The rear axle of our greenhouse vehicle hangs below its frame, and this part connects the two on the left. 30 a year.

Datum: the axle's centre line and the outer face of the frame's side rail; y aft, mm. The rail is a tube whose side face spans 242 to 267 above the axle, with M8 threads at 254.5 high and y −115, −40 and 35. The axle sits in a clamp block whose flat top is 32 above its centre, 76 long and 28 wide, centred 22 inboard of the rail's face, with M8 threads at y ±28. The tyre's side is 30 outboard of the rail's face.

When the other wheel hangs over a rut, 1,400 N comes up through the block, shock included. Cornering adds 175 N sideways. Stones, mud and spray all reach it.

The block sits 22 mm inboard of the rail's face, so the upward load also bends the part. A single folded sheet does the job: a web flat against the rail, a foot turned in over the block, and a flange down each edge. Laser cutting and three bends need no dedicated tool at 30 a year.

The foot is 80 mm wide in 3 mm sheet. With the load 23.5 mm from the web's middle, 1,400 × 23.5 / 120 mm³ = 274 MPa, without counting any help from the stiff axle. That rules out S235 and leaves S355 with margin.

A flat web would sway about 7 mm under 175 N at 220 mm. The flanges, reaching 60 mm inboard in front and 44 behind, make it a channel. The web is 3 mm thick and stays 27 mm off the tyre. Three 9 mm holes meet the rail, two the block. Powder coat keeps rust off.

The part in build123d (millimetres):

```python
"""Left rear hanger. Origin on the axle, at the web's inner face."""

from collections import namedtuple
from build123d import *

UP = (0, 0, 1)
DOWN = (0, 0, -1)
LEFT = (1, 0, 0)
RIGHT = (-1, 0, 0)
SIDES = (1, -1)
ADD, CUT = Mode.ADD, Mode.SUBTRACT
CLEAR = {3: 3.4, 4: 4.5, 5: 5.5, 6: 6.6, 8: 9.0}
Bore = namedtuple("Bore", "at way d depth tap tap_depth sink", defaults=(0, 0, 0))


def plain(points, way, d, depth):
    return [Bore(p, way, d, depth) for p in points]


TYRE_D = 260
AXLE_Z = TYRE_D / 2
DECK_Z = 400
DECK_T = 3
FRAME_TOP = DECK_Z - DECK_T
TUBE = 25
FRAME_W = 510
FRAME_Z = FRAME_TOP - TUBE / 2
REAR_SCREW_Y = (-115, -40, 35)  # from the rear axle
REAR_T, REAR_FRONT, REAR_BACK, REAR_LOW, REAR_FOOT_W = 3, -140, 60, -18, 80  # the hanger, from the axle
SADDLE_X = 233
SADDLE_H = 32
SADDLE_SCREW_Y = 28


def block(x, y, z, mode=ADD, r=0, along=Axis.Z):
    solid = Solid.make_box(abs(x[1] - x[0]), abs(y[1] - y[0]), abs(z[1] - z[0]), Plane((min(x), min(y), min(z))))
    add(solid.fillet(r, solid.edges().filter_by(along)) if r else solid, mode=mode)


def span(size, middle=0):
    return middle - size / 2, middle + size / 2


def prism(points, plane, depth, mode=ADD, r=0):
    """An outline on that plane, its corners rounded, extruded along the plane's normal."""
    with BuildSketch(plane) as outline:
        Polygon(*points, align=None)
        if r:
            fillet(outline.vertices(), r)
    extrude(outline.sketch, depth, dir=plane.z_dir, mode=mode)


def turned(profile, at=(0, 0, 0), way=UP, mode=ADD):
    """A profile of (diameter, z), revolved about way."""
    frame = Plane(at, z_dir=way)
    with BuildSketch(Plane(at, x_dir=frame.x_dir, z_dir=-frame.y_dir)) as half:
        Polygon(*[(d / 2, z) for d, z in profile], align=None)
    revolve(half.sketch, Axis(at, way), mode=mode)


def drill(holes):
    for h in holes:
        profile = [(0, 0), (h.sink, 0), (h.d, (h.sink - h.d) / 2)] if h.sink else [(0, 0), (h.tap or h.d, 0)]
        if h.tap:
            profile += [(h.tap, h.tap_depth)]
        if h.tap and h.depth > h.tap_depth:
            profile += [(h.d, h.tap_depth), (h.d, h.depth), (0, h.depth + 0.3 * h.d)]
        else:
            profile += [(h.d, h.depth)] * (not h.tap) + [(0, h.depth)]
        turned(profile, h.at, h.way, CUT)


def bend(centre, u, v, length, r, t):
    """A right-angle bend of inside radius r between the directions u and v; centre is the middle of its axis."""
    plane = Plane(centre, x_dir=u, z_dir=Vector(u).cross(Vector(v)))
    with BuildSketch(plane) as quarter:
        Circle(r + t)
        Circle(r, mode=CUT)
        Rectangle(r + t, r + t, align=Align.MIN, mode=Mode.INTERSECT)
    extrude(quarter.sketch, length / 2, both=True)


t, top, flange_top = REAR_T, FRAME_TOP - 1 - AXLE_Z, 230
front, back, foot, half = REAR_FRONT + 2 * t, REAR_BACK - 2 * t, SADDLE_H + 2 * t, REAR_FOOT_W / 2
web = [(front, REAR_LOW), (-half - 4, REAR_LOW), (-half - 4, foot + 4), (-half, foot + 4), (-half, foot), (half, foot), (half, foot + 4), (back, foot + 15), (back, top), (front, top)]
with BuildPart() as hanger:
    prism(web, Plane.YZ, t)
    for y, way, low, reach in ((front, -1, REAR_LOW, 60), (back, 1, foot + 15, 44)):
        bend((-t, y, (low + flange_top) / 2), LEFT, (0, way, 0), flange_top - low, t, t)
        block((-reach, -t), (y + way * t, y + way * 2 * t), (low, flange_top))
    bend((-t, 0, foot), LEFT, DOWN, REAR_FOOT_W, t, t)
    block((-40, -t), span(REAR_FOOT_W), (SADDLE_H, SADDLE_H + t))
    block((0, t), (-105, 25), (145, 220), CUT, 15, Axis.X)
    drill(plain([(t, y, FRAME_Z - AXLE_Z) for y in REAR_SCREW_Y], RIGHT, CLEAR[8], t))
    drill(plain([(SADDLE_X - FRAME_W / 2, s * SADDLE_SCREW_Y, SADDLE_H) for s in SIDES], UP, CLEAR[8], t))

result = hanger.part
```
